Each eye of a doll needs a mount that lets it look left and right about its own centre. One part is to serve both eyes, so 400 are needed a year.

Datum: the eye's centre; y back, z up, mm.

- The eye is a 30 mm acrylic ball. Its back is cut flat at y=−4 and has a round recess, 16 across and 3 deep.
- It turns 25° each way in a fixed ring, 7.4 mm outside, with an upright 4.7 mm bore, from z=−2 to 2. The ring's support runs backward at the same height.
- The mount must stay in the ring when the head leans.
- Wire links, 1 mm thick, hook in from above or below at y=13 and y=19, at z=−3.2. The one at 19 pushes sideways with up to 18 N, at the end of the eye's turn.

The flat back leaves the eye's centre free, so the pivot can stand exactly there. I print the part in PA12 powder and drill the two link holes to 1.15 mm.

A disc of 15.7 × 3 mm goes into the eye's recess and is glued in. Powder print scatters by about 0.2 mm, so if the disc were only 0.1 mm smaller than the recess, some wouldn't go in. It is 0.3 mm smaller, and epoxy fills the gap. A 4.4 mm post goes up through the ring, with 0.15 mm round it. A 6.4 mm shoulder below and a screwed washer on top leave 0.15 mm of end play each; the post has a 1.6 mm bore for that screw.

The lever is 1.6 mm thick and lies at z = −4 to −2.4, so it swings under the ring's support. It tapers from 7 to 4 mm. Beside the shoulder, 18 N × 15.8 mm on 9.5 mm³ gives 30 MPa, where PA12 bears about 45.

It is the same left and right, and has both holes, so it fits either eye.

CAD program (OpenSCAD, mm):

```openscad
// Eye carrier. About the eye's centre.

$fn = 96;

GLUE_GAP = 0.15;  // round the disc in the eye's recess; the epoxy takes up the print's scatter
RUN_GAP = 0.15;  // round a pin in a printed bore
LINK_HOLE = 1.15;
LEVER_T = 1.6;
EYE_BACK = -4;
EYE_PLUG = [16, 3];
EYE_POST = 4.4;
POST_PLAY = RUN_GAP;
EYE_LEVER_Z = -3.2;
TIE_R = 13;
PAN_R = 19;

module plug() {
    translate([0, EYE_BACK, 0])
        rotate([90, 0, 0])
            cylinder(h = EYE_PLUG[1], r = EYE_PLUG[0] / 2 - GLUE_GAP);
}

module lever() {
    translate([0, 0, EYE_LEVER_Z - LEVER_T / 2])
        linear_extrude(LEVER_T)
            difference() {
                union() {
                    polygon([[-3.5, EYE_BACK - 1], [3.5, EYE_BACK - 1], [2, PAN_R], [-2, PAN_R]]);
                    translate([0, PAN_R]) circle(2);
                }
                for (y = [TIE_R, PAN_R])
                    translate([0, y]) circle(d = LINK_HOLE);
            }
}

module post() {
    translate([0, 0, EYE_LEVER_Z]) {
        cylinder(h = -2 - POST_PLAY - EYE_LEVER_Z, r = 3.2);
        cylinder(h = 2 + POST_PLAY - EYE_LEVER_Z, d = EYE_POST);
    }
}

difference() {
    union() {
        plug();
        lever();
        post();
    }
    cylinder(h = 12, r = 0.8, center = true);
}
```
